A drone's folding arm clicks open and shut by a spring that presses on its round hub. This part is the front leaf of that spring, the one that touches the hub.

Distances are from the fold axis, in mm:

- The hub's radius is about 4.83. It has two V notches with flanks at about 51° and floors at about 3.8. At either end of the swing, the notch stops 6° short of the spring's middle.
- A flat backing spring 0.25 thick lies behind this leaf, its front face at 5.45.
- Both stand on edge in end pockets 18.4 apart overall, with 16.8 free between them and 6.4 of height.
- The pair should give about 24 N/mm, and yield about 0.9 as the hub turns from notch to notch.
- Together they should hold the arm against 125 N mm, friction included.
- The hub is plastic and must not be scored.

Quantity: 400,000 a year.

The leaf must bend 0.9 mm over 16.8 mm at every fold and stay springy, so it is stamped from hard spring steel strip. It is 18.2 x 6.1 mm and 0.2 mm thick.

Thin strip keeps the stress down: 6 x 200,000 x 0.2 x 0.9 / 16.8² = 770 MPa. It also lets the nose be formed in hard strip, with an inner radius of 0.8 mm, four times the thickness. The backing spring supplies about two thirds of the force.

The V nose rises 1.3 mm from the face, which puts its tip 3.95 mm from the axis, just short of the notch's floor. As the notch stops 6° short of it at each end of the swing, the nose bears on one flank and keeps turning the hub onward, without rattle. Its sides slope at 55°, and the tip's outer radius of 1 mm slides on the plastic without cutting. Corners of 0.5 mm help it into its pockets. Whether the hold reaches 125 N mm depends on friction and must be tested.

The part in FreeCAD (millimetres):

```python
"""Detent leaf."""

import math
import FreeCAD as App
import Part
from FreeCAD import Vector

LEAF = (18.2, 6.1, 0.2)
LEAF_CORNER = 0.5
LEAF_BEND, LEAF_ANGLE, LEAF_FLANK = 0.8, 55, 0.65  # the front leaf's V-shaped nose: inner radius, slope, straight flank


def polar(r, degrees):
    return r * math.cos(math.radians(degrees)), r * math.sin(math.radians(degrees))


def leaf_nose():
    """Half the width of the leaf's nose, to where its flats begin."""
    return polar(LEAF_FLANK, LEAF_ANGLE)[0] + polar(2 * LEAF_BEND + LEAF[2], LEAF_ANGLE)[1]


def make_detent_leaf():
    """Lies on z = 0, its nose up."""
    length, height, t = LEAF
    y = -height / 2
    nose = leaf_nose()
    foot_z = LEAF_BEND + t
    tip_z = foot_z + polar(LEAF_FLANK, LEAF_ANGLE)[1] - polar(2 * LEAF_BEND + t, LEAF_ANGLE)[0]

    def bend(x, z, r, start, end):
        """Three points of an arc about (x, z)."""
        spots = [polar(r, degrees) for degrees in (start, (start + end) / 2, end)]
        return [Vector(x + dx, y, z + dz) for dx, dz in spots]

    def face(z, foot, tip):
        """One side of the sheet, from right to left."""
        right = bend(nose, foot_z, foot, -90, -90 - LEAF_ANGLE)
        top = bend(0, tip_z, tip, 90 - LEAF_ANGLE, 90 + LEAF_ANGLE)
        left = bend(-nose, foot_z, foot, -90 + LEAF_ANGLE, -90)
        return [
            Part.LineSegment(Vector(length / 2, y, z), right[0]).toShape(),
            Part.Arc(*right).toShape(),
            Part.LineSegment(right[2], top[0]).toShape(),
            Part.Arc(*top).toShape(),
            Part.LineSegment(top[2], left[0]).toShape(),
            Part.Arc(*left).toShape(),
            Part.LineSegment(left[2], Vector(-length / 2, y, z)).toShape(),
        ]

    left_end = Part.LineSegment(Vector(-length / 2, y, t), Vector(-length / 2, y, 0)).toShape()
    right_end = Part.LineSegment(Vector(length / 2, y, 0), Vector(length / 2, y, t)).toShape()
    profile = Part.Wire(face(t, LEAF_BEND, LEAF_BEND + t) + [left_end] + face(0, LEAF_BEND + t, LEAF_BEND)[::-1] + [right_end])
    leaf = Part.Face(profile).extrude(Vector(0, height, 0))

    corners = [
        e for e in leaf.Edges
        if abs(abs(e.CenterOfMass.x) - length / 2) < 1e-4 and abs(abs(e.CenterOfMass.y) - height / 2) < 1e-4
    ]
    return leaf.makeFillet(LEAF_CORNER, corners)


result = make_detent_leaf()
Part.show(result)
```
